A laboratory chest freezer has a cold chamber, 1308 x 584 mm inside. This part forms its front wall and left end. Datum: the chamber floor's upper face, z = 0.

- A separate floor sheet, 0.8 mm thick, fills the plan between the walls.
- Another sheet forms the rear wall and right end. Its free upright edges stand 19.2 mm from the inside faces of the left end (on the rear wall) and the right end (on the front wall). This part must meet both.
- A plastic rim frame covers the top edge; its underside is at z = 632.5.
- A port sleeve of 32 mm diameter passes through the middle of the left end at z = 568.
- Copper tube is wound round the outside, then rigid foam is poured behind.
- Service from -86 to 30 °C; racks rub on it; wiped with detergent and 70% ethanol.
- 400 a year.

The chamber must wipe clean and stand ethanol, frost and sliding racks, so I use stainless 304, passivated. The foam behind backs the sheet up, so 0.8 mm is enough and lets the cold of the tube through easily.

One laser-cut blank is folded twice, into the front wall, the left end and a short return on to the rear wall. The return ends 20 mm from the outside of the corner, where it meets the other sheet's edge. Both upright seams therefore lie on flat wall, where a torch reaches them and the weld can be dressed, and the corners themselves are plain folds. Their inside radius is 1.5 mm, so racks can stand close to the corners.

The sheet runs from the underside of the floor sheet, z = -0.8, to the rim frame at 632.5. The port hole is 32.4 mm, which gives the sleeve 0.2 mm all round for assembly.

CAD program (build123d, mm):

```python
"""Liner front."""

from build123d import *

DEPTH = 806
CHEST = 1530
BOTTOM = 25  # the cabinet's lower edge, above the room's floor
RIM = BOTTOM + 800
CHAMBER_L, CHAMBER_W, CHAMBER_H = 1308, 584, 635
LINER, LINER_R, LINER_LAP = 0.8, 1.5, 20
LEDGE = RIM - 35
LINER_Z = LEDGE - CHAMBER_H
BREAKER = 2.5
SLEEVE_D = 32
WALL_PORT = (DEPTH / 2, RIM - 102)
FACES = {"X": (Plane.YZ, 1), "Y": (Plane.XZ, -1), "Z": (Plane.XY, 1)}


def cut(tool):
    add(tool, mode=Mode.SUBTRACT)


def along(axis, section, start, end):
    """A sketch, extruded along an axis. It is drawn in y, z for X; x, z for Y; x, y for Z."""
    plane, way = FACES[axis]
    return Part([Solid.extrude(plane.offset(way * start) * face, plane.z_dir * way * (end - start)) for face in section.faces()])


def strip(points, t, radii=None):
    """The section of a folded sheet. The points follow one face; the metal lies to their left."""
    q = [Vector(v) for v in points]
    left = [(b - a).normalized().rotate(Axis.Z, 90) for a, b in zip(q, q[1:])]
    middle = [v + (m + n) * (t / 2 / (1 + m.dot(n))) for v, m, n in zip(q, left[:1] + left, left + left[-1:])]
    with BuildSketch() as s:
        with BuildLine():
            FilletPolyline(middle, radius=[r + t / 2 for r in radii or [t] * (len(q) - 2)])
        trace(line_width=t)
    return s.sketch


def pattern(sketch, spots):
    return Sketch([Pos(spot) * sketch.face() for spot in spots])


def rounds(axis, spots, d, start, end):
    with BuildSketch() as s:
        Circle(d / 2)
    return along(axis, pattern(s.sketch, spots), start, end)


def liner_wrap():  # the liner is welded from two like halves
    """A long wall, an end and a short return, about the chamber's middle."""
    x, y = CHAMBER_L / 2 + LINER, CHAMBER_W / 2 + LINER
    return along("Z", strip([(LINER_LAP - x, y), (-x, y), (-x, -y), (x - LINER_LAP, -y)], LINER, [LINER_R] * 2), -LINER, CHAMBER_H - BREAKER)


with BuildPart() as p:
    add(liner_wrap())
    cut(rounds("X", [(0, WALL_PORT[1] - LINER_Z)], SLEEVE_D + 0.4, -CHEST, 0))

result = p.part
```
